Four upright copper bars carry a transformer's low-voltage current past its top yoke. They must be held apart in a short circuit.

Datum: core's middle plane (x), middle limb (y), clamp's top face.

- Bars, 63.5 mm along y and 9.53 mm thick: three from x = 178, at y = 0 and ±405; the neutral from x = 281, at y = 356. Their tops are free at assembly.
- Clamp: flange from x = 102 to 165.5, with M10 holes at x = 140, y = ±140 and ±320. Wooden bridges, 25 mm thick, stand over three of these holes.
- Keep clear: 30 mm washers at x = 140, y = ±202.5; 25 mm bands at y = ±238, out to x = 168.5; 37 mm washers at y = ±504.
- Force: 60 kA peak in neutral and nearest bar, 114 mm apart over 0.19 m, gives 1.2 kN.
- Hot oil. 300 a year.

One board holds all four bars, so the forces between them close inside it and the clamp only locates it. Densified wood, 18 mm thick, insulates the bars from each other and from the steel. It is routed from sheet, which needs no tool of its own.

A rail 50 mm wide and 920 mm long takes the three phase bars, and an ear out to x = 308 the neutral. The slots are closed, since the board can be lowered over the phase bars' free tops, and the neutral bar is then let down through its slot. They are 10 mm wide, which leaves the 9.53 mm bars 0.47 mm of play. The thinnest wood along a slot's side is 17.2 mm, at the ear's edge: 1200 x 73.5 / 8 over 887 mm³ is 12 MPa, low for this wood.

Four arms, 70 mm wide, reach in over the clamp's flange to the M10 bolts, and three of them carry the bridges. The washers at y = ±202.5 stand free between them. Two recesses, 45 mm long, clear the bands by 3 mm and leave 38.5 mm of rail.

The part in OpenSCAD (millimetres):

```openscad
// LV cleat.

$fn = 96;

CLEAR_M10 = 11;
STACK = 198;
LIMB_PITCH = 405;
LIMBS = [LIMB_PITCH, 0, -LIMB_PITCH];  // phases A, B, C
LINER_T = 3;
CLAMP_W = 63.5;
CLAMP_X = STACK / 2 + LINER_T;
FLANGE_X = 140;  // line of the holes in the clamps' flanges
BAND_W = 25;
BAND_Y = 238;
BAND_ROOM = 6;
BAR_T = 9.53;
BAR_W = 63.5;
STAR_RISER_X = 262;
NEUTRAL_BAR_X = STAR_RISER_X + 2 * BAR_T;
NEUTRAL_LAP_Y = 356;
CLEAT_EAR_X = 308;
CLEAT_EAR_W = 104;
RISER_X = 178;
CLEAT_T = 18;
CLEAT_ARM = 70;
CLEAT_ROOT = 110;
CLEAT_YS = [320, 140, -140, -320];
CLEAT_R = 5;
CLEAT_FILLET = 10;
CLEAT_SLOT = 10;
LV_CLEAT = [160, 210, 460];  // rail from x, to x, half length
BOTH = [1, -1];
eps = 0.01;

// A rail on four arms that bolt to the upper clamp, with an ear on its outer edge.
module cleat_board(inner, outer, half) {
    offset(r = CLEAT_R) offset(delta = -CLEAT_R)
        offset(r = -CLEAT_FILLET) offset(delta = CLEAT_FILLET)
            union() {
                translate([inner, -half])
                    square([outer - inner, 2 * half]);
                for (y = CLEAT_YS)
                    translate([CLEAT_ROOT, y - CLEAT_ARM / 2])
                        square([(inner + outer) / 2 - CLEAT_ROOT, CLEAT_ARM]);
                translate([(inner + outer) / 2, NEUTRAL_LAP_Y - CLEAT_EAR_W / 2])
                    square([CLEAT_EAR_X - (inner + outer) / 2, CLEAT_EAR_W]);
            }
}

// A slot along y; length is between the centres of its ends.
module slot(length, width) {
    hull()
        for (s = BOTH)
            translate([0, s * length / 2])
                circle(d = width);
}

module rounded_rectangle(width, height, r) {
    offset(r = r)
        square([width - 2 * r, height - 2 * r], center = true);
}

difference() {
    linear_extrude(CLEAT_T)
        cleat_board(LV_CLEAT[0], LV_CLEAT[1], LV_CLEAT[2]);

    translate([0, 0, -eps])
        linear_extrude(CLEAT_T + 2 * eps) {
            for (y = CLEAT_YS)
                translate([FLANGE_X, y])
                    circle(d = CLEAR_M10);

            for (y = LIMBS)
                translate([RISER_X + BAR_T / 2, y])
                    slot(BAR_W, CLEAT_SLOT);
            translate([NEUTRAL_BAR_X + BAR_T / 2, NEUTRAL_LAP_Y])
                slot(BAR_W, CLEAT_SLOT);

            // room for the yoke bands
            for (s = BOTH)
                translate([CLAMP_X + CLAMP_W / 2 + BAND_ROOM, s * BAND_Y])
                    rounded_rectangle(CLAMP_W, BAND_W + 2 * CLEAT_FILLET, CLEAT_FILLET);
        }
}
```
